Please design the removable back of a floor-standing autoclave, 400 a year. It closes the cabinet, carries the fan and the mains cord, and stops the side panels sliding off to the rear. Service staff take it off to fit a sensor.

Heights are from the room's floor, widths from the centre plane. The neighbours' flanges all lie in one plane:
- side panels: outer faces at 250 mm, holes for 4.2 mm sheet screws at ±238 mm, heights 130, 460 and 790;
- deck: the same holes at ±120 mm, height 864;
- base: M4 threads at ±120 mm, height 55.

The fan, 120 mm square with a 116 mm bore, sits in the middle at height 410. Its screws are 5 mm, on a 105 mm square. It blows inward, its own finger guard on the far side. The cord's M20 gland is at height 120, 100 mm to the right seen from the front. The panel's earth lead ends in an M4 ring terminal, on a weld stud M4 × 8 on the inner face at height 150, 160 mm to the right.

All the flanges lie in one plane, so the panel can be a flat sheet, 498 × 828 mm. It needs no folds of its own: ten screws hold it to flanges that keep it straight. With only a fan and a cord to carry, 1.2 mm DC01 is enough.

The width leaves 1 mm to the outer face of each side, so the panel's edge doesn't stand out. Holes of 4.8 mm give the screws room for errors between sides, deck and base.

The fan's blades face this panel, so the grille is also the finger guard. It has fifteen slots 4 mm high with 3 mm bars between them, cut to lengths that follow the fan's round bore.

The cord's hole is 20.4 mm for the M20 gland.

The sheet is laser cut, broken by 0.3 mm along outline and slots for the hands that lift it off, and powder coated.

The earth stud is a bought part and isn't in the model. It needs no hole: it is welded to the inner face before coating and capped to keep the powder off. Without it, a mains lead that comes loose could make the panel live.

The model, in FreeCAD:

```python
"""Rear panel."""

from math import sqrt
import FreeCAD as App
import Part
from FreeCAD import Vector

HALF = 250
REAR = 320
SKIRT_Z = 45
PANEL = 1.2
SIDE_TOP = 873
BACK = REAR - PANEL
CLEAR = 4.8
EDGE_BREAK = 0.3  # on the cabinet's cut edges
FAN_Z = 410
CORD_X = 100
CORD_Z = 120
Y = Vector(0, 1, 0)
SIDES = (-1, 1)

CORD = Vector(CORD_X, BACK, CORD_Z)
REAR_SCREWS = [Vector(s * x, BACK, z) for s in SIDES for x, z in ((238, 130), (238, 460), (238, 790), (120, 864))]
SKIRT_SCREWS = [Vector(s * 120, BACK, SKIRT_Z + 10) for s in SIDES]
FAN_SCREWS = [Vector(s * 52.5, BACK, FAN_Z + u * 52.5) for s in SIDES for u in SIDES]


def block(x0, x1, y0, y1, z0, z1):
    return Part.makeBox(x1 - x0, y1 - y0, z1 - z0, Vector(x0, y0, z0))


def holes(d, places, deep=PANEL):
    return [Part.makeCylinder(d / 2, deep, place, Y) for place in places]


def slot(width, height, z):
    r = height / 2
    x = width / 2 - r
    a, b = Vector(-x, BACK, z - r), Vector(x, BACK, z - r)
    c, d = Vector(x, BACK, z + r), Vector(-x, BACK, z + r)
    outline = Part.Wire([
        Part.LineSegment(a, b).toShape(),
        Part.Arc(b, Vector(x + r, BACK, z), c).toShape(),
        Part.LineSegment(c, d).toShape(),
        Part.Arc(d, Vector(-x - r, BACK, z), a).toShape(),
    ])
    return Part.Face(outline).extrude(Y * PANEL)


def break_edges(part):
    """Chamfers outline, windows and vents of a sheet piece on both faces; small round holes are drawn plain."""
    edges = [e for e in part.Edges if len(e.Vertexes) == 2 and e.BoundBox.YLength < 0.01]
    return part.makeChamfer(EDGE_BREAK, edges)


blank = False

part = block(-HALF + 1, HALF - 1, BACK, REAR, SKIRT_Z, SIDE_TOP)
cuts = []
for z in range(-49, 50, 7):  # fan grille
    cuts.append(slot(2 * round(sqrt(57**2 - z**2)), 4, FAN_Z + z))
cuts += holes(CLEAR, REAR_SCREWS + SKIRT_SCREWS)
cuts += holes(5.5, FAN_SCREWS)
cuts += holes(20.4, [CORD])
part = part.cut(cuts)
if not blank:
    part = break_edges(part)

result = part
Part.show(result)
```
